In the pressure relief valve of a sealed transformer, this part holds down the spring, guides the valve's stem, ends its lift and lets the gas out. Measured down from the rim of the brass valve body, whose bore is threaded M20 x 1 to a depth of 9, the spring's upper end lies at 5; the spring is 8 outside, of 0.6 wire, presses with 4.2 N and gains 0.56 N per mm, on a seal of about 120 mm². The stem is 3.8 thick where it slides and 4.08 near its top end, over which the part is fitted, and a 6 mm shoulder on it must be stopped at that same depth of 5; a loose signal cap rests on the body's rim, the gas enters through an 8 mm hole, the opening pressure is set from above, and 500 are needed a year.

One small disc can do all four jobs if it screws into the body. It is turned from brass C360, which cuts a clean fine thread, and its vents are drilled in a jig.

The disc is 5 thick, so with its underside on the spring at 5 its top is level with the rim and the signal cap lies flat. The bore of 4.2 passes the stem's thick end of 4.08 at assembly, guides the 3.8 part with 0.2 all round, and is small enough to stop the 6 mm shoulder.

Six vents of 4 mm give 75 mm², against 50 in the 8 mm inlet, so they don't throttle the flow. Their inner edges, at 4.4, lie just outside the spring's 4.0, so it sits on a full ring.

A pin spanner in the vents turns the disc. One turn is 1 mm, or 0.56 N / 120 mm² = 4.7 kPa.

The model, in CadQuery:

```python
"""Relief retainer. M20 x 1 in the body; a pin spanner in its vents sets the opening pressure, 4.7 kPa a turn.

z = 0 is its underside, on the spring, 5 below the body's rim; z points up to the rim.
RETAINER_Z and SIGNAL_Z are the heights of underside and rim above the face on which the valve body stands.
"""

import cadquery as cq

RETAINER_Z = 21
SIGNAL_Z = 26
RETAINER_THREAD = 20
RETAINER_BORE = 4.2
VENTS = 6
VENT_D = 4
VENT_R = 6.4


def boss(outside, bore, height, edge=0.5):
    return (
        cq.Workplane("XY")
        .circle(outside / 2)
        .extrude(height)
        .edges("%CIRCLE")
        .chamfer(edge)
        .cut(cq.Workplane("XY").circle(bore / 2).extrude(height))
    )


vents = (
    cq.Workplane("XY")
    .polarArray(VENT_R, 0, 360, VENTS)
    .circle(VENT_D / 2)
    .extrude(SIGNAL_Z - RETAINER_Z)
)

result = boss(RETAINER_THREAD, RETAINER_BORE, SIGNAL_Z - RETAINER_Z).cut(vents)
```
